A small drone has an all-moving front wing that pivots clear of its boom, and we need the support between the two. Let z be the axis of the 8 mm boom and z 0 the height of the pivot. The pivot is a 2 mm steel pin along x, at y −35.5. The wing's two lugs stand 13.4 mm apart on that pin, and a beam joins them 4.2 mm beyond its axis, on the side away from the boom. A second beam crosses 5 mm ahead of the axis. The wing swings ±20°.

Propeller wash loads it with about 1.7 N square to its surface. At full deflection 0.6 N of that acts along the boom, and the rod that tilts the wing can add 2.8 N the same way. The support must keep the pin square to the boom, and must come off over the boom's front end for repairs, without breaking glue. Two a year.

At this load, alignment and easy removal matter more than strength. I print it in ABS, standing on its rear face. Ring, web and head all end at z −3.5, so they share one flat base. The boom's bore is reamed to 8.03 mm and the pin's to 2.03 mm.

The ring is 12 mm long and eight-sided, 10.6 mm across its flats. The flats seat the head and nut of an M2 cross screw in a 2.05 mm hole, which fixes height and direction and lets the pylon slide off.

A 4 mm web tapers towards the pivot. At the ring it is 10.8 mm deep, so 3.4 N × 30 mm gives 102 / 78 = 1.3 MPa. The head is 13 mm wide, with 0.2 mm of play at each lug. Its rounded corners reach 3.9 mm from the pin, so the beams at 4.2 and 5 mm clear them at any angle.

The model, in build123d:

```python
"""Pylon. The boom is its z axis; the canard's pin passes through its head at z = 0."""

from build123d import *

CLAMP_BORE, RING_D, LEAD_IN = 8.03, 10.6, 0.3   # every printed fitting is reamed for the boom
CROSS_HOLE = 2.05
CANARD_PIVOT = (-35.5, 840)
PYLON_W = 13
PYLON_HEAD = 3.5
PYLON_L = 12
PIN_HOLE = 2.03
UP = (Align.CENTER, Align.CENTER, Align.MIN)


def bore(d, low, high, place=Plane.XY):
    """A through hole with a lead-in at each end, in the part that is open."""
    with Locations(place):
        with Locations((0, 0, low)):
            Hole(d / 2)
        with Locations(Pos(0, 0, low), Pos(0, 0, high) * Rot(180, 0, 0)):
            Cone(d / 2 + LEAD_IN, d / 2, LEAD_IN, align=UP, mode=Mode.SUBTRACT)


def cross_hole(d, z, place=Plane.YZ):
    """A hole across the z axis, in the part that is open."""
    with Locations((0, 0, z)), Locations(place):
        Hole(d / 2)


def octagon():
    """A ring with flats for a cross screw's head and nut, in the sketch that is open."""
    RegularPolygon(RING_D / 2, 8, major_radius=False, rotation=22.5)


head = CANARD_PIVOT[0]
with BuildPart() as pylon:
    with BuildSketch(Plane.YZ):
        Polygon((0, -PYLON_HEAD), (0, 8), (head, PYLON_HEAD), (head, -PYLON_HEAD), align=None)
    extrude(amount=2, both=True)
    with BuildSketch(Plane.YZ):
        with Locations((head, 0)):
            RectangleRounded(2 * PYLON_HEAD, 2 * PYLON_HEAD, 2.5)
    extrude(amount=PYLON_W / 2, both=True)
    with BuildSketch(Plane.XY.offset(-PYLON_HEAD)):
        octagon()
    extrude(amount=PYLON_L)
    bore(CLAMP_BORE, -PYLON_HEAD, PYLON_L - PYLON_HEAD)
    cross_hole(CROSS_HOLE, PYLON_L / 2 - PYLON_HEAD)
    with Locations(Plane.YZ), Locations((head, 0)):
        Hole(PIN_HOLE / 2)

result = pylon.part
```
